Please design the bolt that clamps a finger's slip clutch and at the same time serves as the knuckle's bearing. The finger belongs to a child's hand prosthesis and swings through 90 degrees on a fixed 3 mm brass axle.

All distances run along the axle from the finger's middle, the same on both sides. A wheel and two plates, all bored 5 mm, fill the space out to 4.5 mm. Then follow disc springs, 10 mm across with a 5.2 mm bore, which end at 5.56 mm when set. The knuckle's notch ends at 6.7 mm. On one side a nut with an M5 x 0.35 thread, 1.04 mm thick, closes the stack.

The springs pull with 650 N. The slip torque is set at assembly with an 8 mm socket wrench on each side. There is grease, but no seal. Annual quantity: 300.

A bolt with a 3 mm hole through it leaves little metal, so I check that first. At the thread's root, 4.57 mm across, the section is 9.2 mm². The 650 N make 71 MPa there, which stainless 303 carries. The fine pitch of the nut's thread keeps this wall thick and lets the springs be set in small steps.

It is turned from 8 mm hexagon bar, so the head needs no milling. The head is only 1.04 mm high, from 5.56 to 6.6 mm, and leaves 0.1 mm to the notch's wall. The whole bolt is 13.2 mm long, and so is its bearing on the axle.

The shank is 4.98 mm thick, to slide into the 5 mm bores, and the hole is 3.03 mm, to run on the axle. Both are cut in one chucking, so that the wheel runs true to the knuckle. The thread is 1.9 mm long, which leaves the nut some way to go beyond its set position.

The part in CadQuery (millimetres):

```python
"""Clutch bolt. Its bore is the knuckle's bearing; its end is threaded M5 x 0.35."""

import math
import cadquery as cq

NOTCH_W = 13.4
FORK_W = 7.4
RUN = 0.03
KNUCKLE_D = 3
CLUTCH_PLATE_T = 0.8
CLUTCH_FACE, CLUTCH_END = FORK_W / 2 + CLUTCH_PLATE_T, NOTCH_W / 2 - 0.1
CLUTCH_AF = 8
CLUTCH_SHANK_D = 4.98
CLUTCH_PITCH = 0.35
CROWN_ANGLE = 15
DISC_SPRING_T = 0.5
DISC_SPRING_CONE = 0.25
DISC_SPRINGS = 2
DISC_SPRING_TRAVEL = 0.19
CLUTCH_HEAD = CLUTCH_FACE + DISC_SPRINGS * DISC_SPRING_T + DISC_SPRING_CONE - DISC_SPRING_TRAVEL


def hexagon(af, low, high):
    """A head or nut, chamfered on top."""
    corner, land = af / 2 / math.cos(math.radians(30)) + 0.1, af / 2 - 0.1
    prism = (
        cq.Workplane("XY")
        .workplane(offset=low)
        .polygon(6, af / math.cos(math.radians(30)))
        .extrude(high - low)
    )
    return (
        cq.Workplane("XZ")
        .polyline([
            (0, low),
            (corner, low),
            (corner, high - (corner - land) * math.tan(math.radians(CROWN_ANGLE))),
            (land, high),
            (0, high),
        ])
        .close()
        .revolve(360, (0, 0, 0), (0, 1, 0))
        .intersect(prism)
    )


bolt = (
    cq.Workplane("XY")
    .circle(CLUTCH_SHANK_D / 2)
    .extrude(CLUTCH_END, both=True)
    .faces("<Z")
    .edges()
    .chamfer(CLUTCH_PITCH / 2)
    .union(hexagon(CLUTCH_AF, CLUTCH_HEAD, CLUTCH_END))
    .faces(">Z")
    .workplane(origin=(0, 0, 0))
    .hole(KNUCKLE_D + RUN)
)

result = bolt
```
